A toy robot's helmet has a window over the eyes. Design the dark pane behind it, which lights up from a 3 mm LED at x 0, z 239. Annual need: 100,000.

Coordinates: x from the middle, y from the plane where the helmet's front and back halves meet (front negative), z from the floor. The front half is 1.2 mm thick, and its outer surface lies at about y −30 in the middle of the window, curving back to the sides. The window's corners, on each side, are at x 8, z 243; 12.5, 244.5; 12.5, 238; 8, 233.5; 3, 234.5.

The back half offers two blind sockets at x ±9, z 239, 2.85 mm across at their floors, which lie at y +15. Above the pane, another part's socket begins at z 246.3. Below, two screw bosses reach up to z 231. The pane goes in from behind before the halves close. A child's finger must not push it in.

I use smoke-tinted polycarbonate: the lamp shines through it, and it stays whole when poked.

The pane follows the helmet's curve 0.25 mm behind its wall and is 1.4 mm thick. At 26.8 mm wide, from z 232.3 to 246, it overlaps the window all round, so it cannot come out forward. Inside the window it steps up to 0.5 mm under the helmet's surface, which makes it 2.35 mm thick there, with 0.2 mm of play at the edge, which centres it.

Two pegs, about 40 mm long, run back to the sockets and bottom on their floors. Closing the helmet therefore traps the pane, and a finger's push goes straight into the back half with no screw or glue. The pegs are 2.7 mm at the tip and thicken toward the pane for draft. Between them a short socket with a 3.15 mm bore seats the LED on the middle of the pane; the LED is loose in it, so a drop of glue keeps it there. Pegs, socket and step all leave the mould front to back.

The part in CadQuery (millimetres):

```python
"""Visor."""

import math
import cadquery as cq

EZ = cq.Vector(0, 0, 1)
WALL = 1.2
DRAFT = 1.5  # shells
RIB_DRAFT = 0.7  # ribs and windows
BORE_DRAFT = 0.6
FAR = 70  # past any skin
LOFT_STEP = 3.5
# height, half width, depth, exponent
HELMET_FRONT = ((220.5, 21.5, 33, 2), (226, 22.3, 33, 2), (235, 22, 31.5, 2.1), (245, 21, 28, 2.2),
                (255, 18, 24, 2.3), (262, 13.5, 19, 2.3), (266, 7, 10, 2.2))
VISOR = ((8, 243, 1), (12.5, 244.5, 1.5), (12.5, 238, 3), (8, 233.5, 3), (3, 234.5, 1))
VISOR_PEGS = ((9, 239), (-9, 239))
VISOR_PEG_D = 3
VISOR_PEG_END = 15
VISOR_LED_Z = 239
VISOR_LED_Y = 22
VISOR_SINK, VISOR_T, VISOR_RIM = WALL + 0.25, 1.4, 19.5


def both_sides(half):
    """The closed outline that a half outline and its mirror image give."""
    return [*half, *((-x, z, r) for x, z, r in reversed(half))]


def inset(outline, gap):
    """The corners (x, z, radius) of a clockwise outline, moved inward by gap."""
    corners = [cq.Vector(x, z) for x, z, _ in outline]
    moved = []
    for k, p in enumerate(corners):
        into, on = (p - corners[k - 1]).normalized(), (corners[(k + 1) % len(corners)] - p).normalized()
        q = p + (into + on).cross(EZ) * (gap / (1 + into.dot(on)))
        moved.append((q.x, q.y, outline[k][2] + math.copysign(gap, into.cross(on).z)))
    return moved


def post(a, b, d, c0, c1, draft):
    """A round post toward the front, d across at c0; it narrows by the draft, or widens if that is negative."""
    long = c1 - c0
    end = d / 2 - long * math.tan(math.radians(draft))
    return cq.Workplane(obj=cq.Solid.makeCone(d / 2, end, long, cq.Vector(a, -c0, b), cq.Vector(0, -1, 0)))


def running(steps):
    """The running totals of the steps, from 0."""
    totals = [0]
    for step in steps:
        totals.append(totals[-1] + step)
    return totals


def span(values, x):
    """The index of the last of the rising values that is not above x, short of the end."""
    return min(sum(v <= x for v in values), len(values) - 1) - 1


def slopes(rows):
    rates = [[(q - p) / (b[0] - a[0]) for p, q in zip(a, b)] for a, b in zip(rows, rows[1:])]
    return [rates[0], *([2 * p * q / (p + q) if p * q > 0 else 0 for p, q in zip(a, b)] for a, b in zip(rates, rates[1:])), rates[-1]]


HELMET_SLOPES = slopes(HELMET_FRONT)


def row_at(b):
    """The sizes at b, on curves through the rows that never overshoot them."""
    rows = HELMET_FRONT
    b = min(max(b, rows[0][0]), rows[-1][0])
    k = span([r[0] for r in rows], b)
    h = rows[k + 1][0] - rows[k][0]
    t = (b - rows[k][0]) / h
    return [(1 + 2 * t) * (1 - t) ** 2 * p + t * (1 - t) ** 2 * h * u + t * t * (3 - 2 * t) * q + t * t * (t - 1) * h * v
            for p, q, u, v in zip(rows[k], rows[k + 1], HELMET_SLOPES[k], HELMET_SLOPES[k + 1])][1:]


def sunk_row(b, sink):
    """The sizes at b of a surface that lies sink under the skin."""
    near = [(row_at(b + sink * math.sin(t)), sink * math.cos(t)) for t in (k * math.pi / 16 for k in range(-8, 9))]
    return min(r[0] - deep for r, deep in near), min(r[1] - deep for r, deep in near), row_at(b)[2]


def arch(half, high, n, lean):
    """Points at even steps over a superellipse that stands on c = -1 and leans in by the draft."""
    fine = []
    for t in (math.pi * k / 240 for k in range(241)):
        rise = abs(math.sin(t)) ** (2 / n) if abs(math.sin(t)) > 1e-9 else 0
        fine.append(cq.Vector((half - min(lean * high, half / 2) * rise) * math.copysign(abs(math.cos(t)) ** (2 / n), math.cos(t)),
                              (high + 1) * rise - 1))
    run = running((q - p).Length for p, q in zip(fine, fine[1:]))
    points = [fine[0]]
    for k in range(1, 14):
        s = run[-1] * k / 14
        i = span(run, s)
        points.append(fine[i] + (fine[i + 1] - fine[i]) * ((s - run[i]) / (run[i + 1] - run[i])))
    points.append(fine[-1])
    return points, [way.normalized() * (run[-1] / 14) for way in (cq.Vector(-lean, 1), cq.Vector(-lean, -1))]


def under(sink):
    """All that lies sink or more under the helmet's front skin; it reaches a little past the parting."""
    first, last = HELMET_FRONT[0][0] + sink, HELMET_FRONT[-1][0] - sink
    heights = [first + (last - first) * k / 160 for k in range(161)]
    fine = [(b, *sunk_row(b, sink)) for b in heights]
    run = running(math.hypot(q[0] - p[0], max(abs(v - u) for u, v in zip(p[1:], q[1:]))) for p, q in zip(fine, fine[1:]))
    count, wires = min(max(round(run[-1] / LOFT_STEP), 12), 40), []
    for k in range(count + 1):
        s = run[-1] * k / count
        i = span(run, s)
        b = fine[i][0] + (fine[i + 1][0] - fine[i][0]) * (s - run[i]) / (run[i + 1] - run[i])
        steep = min(math.hypot(1, (fine[i + 1][1] - fine[i][1]) / (fine[i + 1][0] - fine[i][0])), 2.5)
        tilt = math.tan(math.radians(1)) * (1 - 2 * k / count)  # drafts both ends
        points, ways = arch(*sunk_row(b, sink), math.tan(math.radians(DRAFT)) * steep)
        points = [cq.Vector(p.x, -p.y, b + tilt * p.y) for p in points]
        ways = [cq.Vector(w.x, -w.y, tilt * w.y) for w in ways]
        curve = cq.Edge.makeSpline(points, tangents=ways, parameters=list(range(len(points))), scale=False)
        wires.append(cq.Wire.assembleEdges([curve, cq.Edge.makeLine(points[-1], points[0])]))
    return cq.Workplane(obj=cq.Solid.makeLoft(wires))


def visor_blank():
    long = FAR - VISOR_RIM
    taper = long * math.tan(math.radians(RIB_DRAFT))
    base = cq.Sketch().rect(26.8, 13.7).vertices().fillet(3).reset()
    end = cq.Sketch().rect(26.8 - 2 * taper, 13.7 - 2 * taper).vertices().fillet(3 - taper).reset()
    return (
        cq.Workplane("XZ", origin=(0, -VISOR_RIM, 239.15))
        .placeSketch(base, end.moved(cq.Location(cq.Vector(0, 0, long))))
        .loft(ruled=True)
    )


def visor_panel():
    corners = inset(both_sides(VISOR), 0.2)
    start = VISOR_RIM + 1
    panel = (
        cq.Workplane("XZ", origin=(0, -start, 0))
        .polyline([(x, z) for x, z, _ in corners])
        .close()
        .extrude(FAR - start)
    )
    for x, z, r in corners:
        panel = panel.edges("|Y").edges(cq.selectors.NearestToPointSelector((x, -(start + FAR) / 2, z))).fillet(r)
    return panel


visor = under(VISOR_SINK).intersect(visor_blank())
visor = visor.union(visor_panel().intersect(under(0.5)))
visor = visor.cut(under(VISOR_SINK + VISOR_T))

# Pegs and LED holder, ended in the middle of the wall
outside = cq.Workplane("XZ").rect(600, 600).extrude(2 * FAR).cut(under(VISOR_SINK + VISOR_T / 2))
for a, b in VISOR_PEGS:
    peg = post(a, b, VISOR_PEG_D - 0.3, -VISOR_PEG_END, FAR, -BORE_DRAFT)  # bottom in the helmet's back
    visor = visor.union(peg.cut(outside))
visor = visor.union(post(0, VISOR_LED_Z, 5.4, VISOR_LED_Y, FAR, -RIB_DRAFT).cut(outside))
visor = visor.cut(post(0, VISOR_LED_Z, 3.15, VISOR_LED_Y - 1, VISOR_LED_Y + 5, BORE_DRAFT))  # for a 3 mm LED

result = visor
```
